- Drives the column axis of a robot arm: it sits on a servo motor's shaft and turns a large spur wheel.
- Datum: the motor's flange face, with distances along the shaft.
- Shaft: 22 mm, with a 6 mm key; shoulder at 4 mm, end at 40 mm, M8 thread in the end for a 30 mm washer.
- Wheel: module 2, 80 teeth, 20° pressure angle, hardened, from 24 to 40 mm. Shaft centres 104 mm apart.
- Room: 58 mm in diameter down to 43.5 mm, then 34 mm in diameter for washer and screw.
- Load: 19.2 Nm at peak, both ways, with frequent reversals at up to 3,270 rpm.
- Runs in grease, in a closed room.
- 400 a year.

Centres of 104 mm at module 2 leave 104 x 2 / 2 - 80 = 24 teeth. The peak tooth force is 19.2 Nm / 24 mm = 800 N. Over the wheel's 16 mm face that bends a tooth to roughly 75 MPa, so wear decides the material, not strength. I take 16MnCr5, turned, broached, hobbed, case hardened and ground.

The hub is 36 mm in diameter and 15 mm long. It is thinner than the 43 mm root circle, so the hob runs out over it freely. From there the teeth go right to the free end and cover the whole wheel.

The gear is 36.5 mm long on 36 mm of shaft. Standing 0.5 mm proud, it is clamped by the end washer against the shaft's shoulder, and the key only has to carry torque. Between keyway and tooth root over 7 mm of steel remain. Each tooth is thinned by 0.08 mm for backlash.

CAD program (CadQuery, mm):

```python
"""Pinion. z = 0 is its end on the shaft's shoulder, 4 mm from the motor's flange face; z runs toward the shaft's free end."""

import math
import cadquery as cq

LEAD_IN = 0.5  # chamfer on seats and spigots

# motor shaft
SHAFT = 22
REACH = 40
KEY = 6
SHAFT_SHOULDER = 4

# gear
MODULE = 2
TEETH = 24
BACKLASH = 0.08


def polar(radius, angle):
    return radius * math.cos(math.radians(angle)), radius * math.sin(math.radians(angle))


def involute(radius, base):
    return math.sqrt(max((radius / base) ** 2 - 1, 0)) - math.acos(min(base / radius, 1))


def half_tooth(module, teeth, backlash, radius):
    """Half the angle, in radians, that a 20 degree involute tooth takes at that radius."""
    pitch = module * teeth / 2
    base = pitch * math.cos(math.radians(20))
    return (math.pi * module / 2 - backlash) / (2 * pitch) + involute(pitch, base) - involute(radius, base)


# A hub on a motor's shaft stands a little past its end, so that the washer clamps it.
HUB_LENGTH = REACH - SHAFT_SHOULDER + 0.5
HUB_SLOT = SHAFT / 2 + KEY / 2 - 0.2
PINION_HUB = (36, 15)

hub_radius, hub_end = PINION_HUB[0] / 2, PINION_HUB[1]
tip = MODULE * (TEETH + 2) / 2
bore = SHAFT / 2

gear = (
    cq.Workplane("XZ")
    .polyline([
        (hub_radius - LEAD_IN, 0),
        (hub_radius, LEAD_IN),
        (hub_radius, hub_end),
        (tip, hub_end),
        (tip, HUB_LENGTH - LEAD_IN),
        (tip - LEAD_IN, HUB_LENGTH),
        (bore + LEAD_IN, HUB_LENGTH),
        (bore, HUB_LENGTH - LEAD_IN),
        (bore, LEAD_IN),
        (bore + LEAD_IN, 0),
    ])
    .close()
    .revolve(360, (0, 0, 0), (0, 1, 0))
)

# A slot in the hub, along its +x side.
keyway = cq.Workplane("XY").box(HUB_SLOT, KEY, HUB_LENGTH, centered=(False, True, False))
gear = gear.cut(keyway)

# The gaps of the spur gear; one tooth lies on +x.
pitch = MODULE * TEETH / 2
root, base = pitch - 1.25 * MODULE, pitch * math.cos(math.radians(20))
radii = [base, pitch, pitch + 1.25 * MODULE]
flank = [polar(r, 180 / TEETH - math.degrees(half_tooth(MODULE, TEETH, BACKLASH, r))) for r in radii]
foot = tuple(v * root / base for v in flank[0])
other_flank = [(x, -y) for x, y in flank]

gap = (
    cq.Workplane("XY", origin=(0, 0, hub_end))
    .moveTo(*foot)
    .lineTo(*flank[0])
    .threePointArc(flank[1], flank[2])
    .lineTo(*other_flank[2])
    .threePointArc(other_flank[1], other_flank[0])
    .lineTo(foot[0], -foot[1])
    .close()
    .extrude(HUB_LENGTH - hub_end)
    .val()
)
gaps = cq.Workplane("XY").polarArray(0, 180 / TEETH, 360, TEETH).eachpoint(lambda loc: gap.moved(loc))

result = gear.cut(gaps)
```
